- Job: upper pivot of a gas strut inside a hollow cast robot arm. It is fitted from outside through the outer wall.
- Datum: machined pad on the outer wall, 120 mm across; depths run inward.
- Outer wall: bore 50 mm, 42 deep, with four M8 threads round it on a 76 mm circle, at 45° to the arm's length.
- Strut eye: bushed bore 40 mm, 44 wide, centred 96 mm deep.
- Inner wall: its boss starts 150 mm deep. A loose spacer, 46 outside, 25 bore and 60 long, slides in it from the far side and must be clamped to the pin by an M12 screw and washer.
- Load: 30 to 36 kN across the pin at the eye. It never reverses, but its direction swings by up to 27° across the pin with each full stroke of the arm.
- The walls' distance varies with the casting, yet the eye must keep its play.
- 40 a year.

The pin goes in from one side, so its diameters must step down: 50 mm in the outer wall, 40 in the eye, 25 in the spacer. All three seats are turned in one chucking and stay in line.

The 40 mm seat runs from 73.8 to 118.2 mm deep, 0.4 longer than the eye. The spacer is pulled against the step at its end. The pin alone therefore sets the play, and the spacer finds its own depth in the inner wall.

Each wall takes about 18 kN. If the 25 mm nose carried its share alone from the boss's mouth, 32 mm from the step, it would see about 370 MPa. That calls for heat-treated 42CrMo4. The load never reverses, but its swing of 27° changes the nose's stress by up to 370 × 2 × sin 13.7° = 175 MPa at each full stroke, so fatigue decides.

The corner at the nose's root is the pin's most stressed place. Left sharp, its notch factor would hang on the tip of the turning tool, and from about 3.7 up the swing's ±88 MPa would pass what the steel endures. The corner therefore has a radius of 0.6 mm, which the 0.8 mm chamfer in the spacer's bore clears. With a notch factor of about 2.5 it sees ±220 MPa, against some 320 that the turned steel endures.

The nose ends 177 mm deep, 1.2 short of the spacer's end, so the washer clamps the spacer. A flange of 96 × 10 mm with four M8 screws holds the pin in the arm.

The model, in build123d:

```python
"""Balancer head pin. z = 0 lies on the outer wall's pad and +z points out of the arm, so depths are negative."""

import math
from collections import namedtuple
from functools import cache
from build123d import *

PITCH = {3: 0.5, 4: 0.7, 6: 1, 8: 1.25, 10: 1.5, 12: 1.75, 16: 2, 20: 2.5, 24: 3}
CLEARANCE = {3: 3.2, 4: 4.5, 6: 6.6, 8: 9, 10: 11, 12: 13.5, 16: 17.5, 20: 22, 24: 25}
HEAD = {3: 5.5, 4: 7, 6: 10, 8: 13, 10: 16, 12: 18, 16: 24, 20: 30, 24: 36}  # ISO 4762
CLINCH = {4: (5.4, 7.9, 2), 6: (8.7, 11, 4)}  # self-clinching nuts: shank, body, height
PLAY = 0.04  # comes off a spigot or journal
LEAD_IN = 0.8
CENTRE = [(0, 0)]
CUT = Mode.SUBTRACT
Holes = namedtuple("Holes", "kind on spots size depth through sink face", defaults=(0,))


def facing(way, x=0, y=0, z=0, clock=0):
    """A plane through a point that looks along an axis, turned about it by clock."""
    normal = Vector(*(float(way[0] + "1") * (way[1] == c) for c in "xyz"))
    across = Vector(0, normal.X, 0) if way[1] == "x" else Vector(1, 0, 0)
    return Plane((x, y, z), across.rotate(Axis((0, 0, 0), normal), clock), normal)


def polar(radius, angle):
    return radius * math.cos(math.radians(angle)), radius * math.sin(math.radians(angle))


def ring(d, count, start=0):
    return [polar(d / 2, start + 360 * k / count) for k in range(count)]


def tapped(on, spots, size, depth, through=False):
    return Holes("tap", on, spots, size, depth, through, 0)


def clear(on, spots, size, depth, sink=0, face=0):
    return Holes("clear", on, spots, size, depth, True, sink, face)


def broken(corners, size=LEAD_IN):
    """A turned profile with a chamfer at each corner marked "c"."""
    out = []
    for before, corner, after in zip(corners[-1:] + corners[:-1], corners, corners[1:] + corners[:1]):
        if corner[-1] != "c":
            out.append(corner)
            continue
        for other in (before, after):
            share = size / math.dist(corner[:2], other[:2])
            out.append(tuple(a + (b - a) * share for a, b in zip(corner[:2], other[:2])))
    return out


PIN_END = -177
PIN_STEP = -118.2
NOSE_RADIUS = 0.6  # at the nose's root, against fatigue; the chamfer in the spacer's bore clears it
HEAD_PIN = broken([(0, PIN_END), (12.5 - PLAY / 2, PIN_END, "c"), (12.5 - PLAY / 2, PIN_STEP, NOSE_RADIUS), (20 - PLAY / 2, PIN_STEP, "c"), (20 - PLAY / 2, -73.8),
                   (25 - PLAY / 2, -73.8, "c"), (25 - PLAY / 2, 0), (48, 0, "c"), (48, 10, "c"), (0, 10)])
HEAD_PIN_HOLES = {"screws": clear(facing("+z", z=10), ring(76, 4, 45), 8, 10), "end": tapped(facing("-z", z=PIN_END), CENTRE, 12, 22)}


def outline(on, corners):
    """A sketch through corners; a corner's third number rounds it."""
    spots = [Vector(*c[:2]) for c in corners]
    runs = []
    for k, corner in enumerate(corners):
        at, radius = spots[k], corner[2] if len(corner) > 2 else 0
        a, b = (spots[k - 1] - at).normalized(), (spots[(k + 1) % len(spots)] - at).normalized()
        half = math.radians(a.get_angle(b)) / 2
        back = radius / math.tan(half)
        runs.append([at + a * back, at + (a + b).normalized() * (radius / math.sin(half) - radius), at + b * back] if radius else [at])
    with BuildSketch(on) as sketch:
        with BuildLine():
            for run, following in zip(runs, runs[1:] + runs[:1]):
                if len(run) == 3:
                    ThreePointArc(*run)
                if (following[0] - run[-1]).length > 1e-6:
                    Line(run[-1], following[0])
        make_face()
    return sketch.sketch


def turned(profile, on=Plane.XY, mode=Mode.ADD):
    """Revolves corners (radius, height) about the plane's normal."""
    revolve(outline(Plane(on.origin, on.x_dir, -on.y_dir), profile), Axis(on.origin, on.z_dir), mode=mode)


def drill_size(holes):
    """Diameter and full depth of the drill that starts these holes."""
    if holes.kind == "clear":
        return CLEARANCE[holes.size], holes.depth + 1
    if holes.kind == "clinch":
        return CLINCH[holes.size][0], holes.depth + 1
    if holes.kind == "ream":
        return round(holes.size - 0.2, 1) if holes.size < 13 else math.ceil(2 * holes.size - 1) / 2, holes.depth + (1 if holes.through else 0.55)
    return round(holes.size - PITCH[holes.size], 1), holes.depth + (1 if holes.through else 2 * PITCH[holes.size])


def sink_size(holes):
    return holes.face or HEAD[holes.size] + (2 if holes.size > 8 else 1)


def drilled(*patterns):
    for holes in patterns:
        d, depth = drill_size(holes)
        radius = d / 2 if holes.kind in ("clear", "clinch") else holes.size / 2
        top = [(0, holes.sink + 1), (sink_size(holes) / 2, holes.sink + 1), (sink_size(holes) / 2, 0), (radius, 0)] if holes.sink else [(0, 0.5), (radius, 0.5)]
        if holes.face and not holes.sink:
            top = [(0, 0.5), (holes.face / 2 + 0.5, 0.5), (radius, radius - holes.face / 2)]
        end = [(radius, -depth), (0, -depth)] if holes.through else [(radius, -holes.depth), (d / 2, -holes.depth), (d / 2, -depth), (0, -depth - 0.3 * d)]
        with BuildPart(mode=Mode.PRIVATE) as hole:
            turned(top + end)
        with Locations(*[holes.on.location * Pos(x, y) for x, y in holes.spots]):
            add(hole.part, mode=CUT)


def turning(profile, holes=None):
    with BuildPart() as part:
        turned(profile)
        drilled(*(holes or {}).values())
    return part.part


@cache
def make_balancer_head_pin():
    return turning(HEAD_PIN, HEAD_PIN_HOLES)


result = make_balancer_head_pin()
```
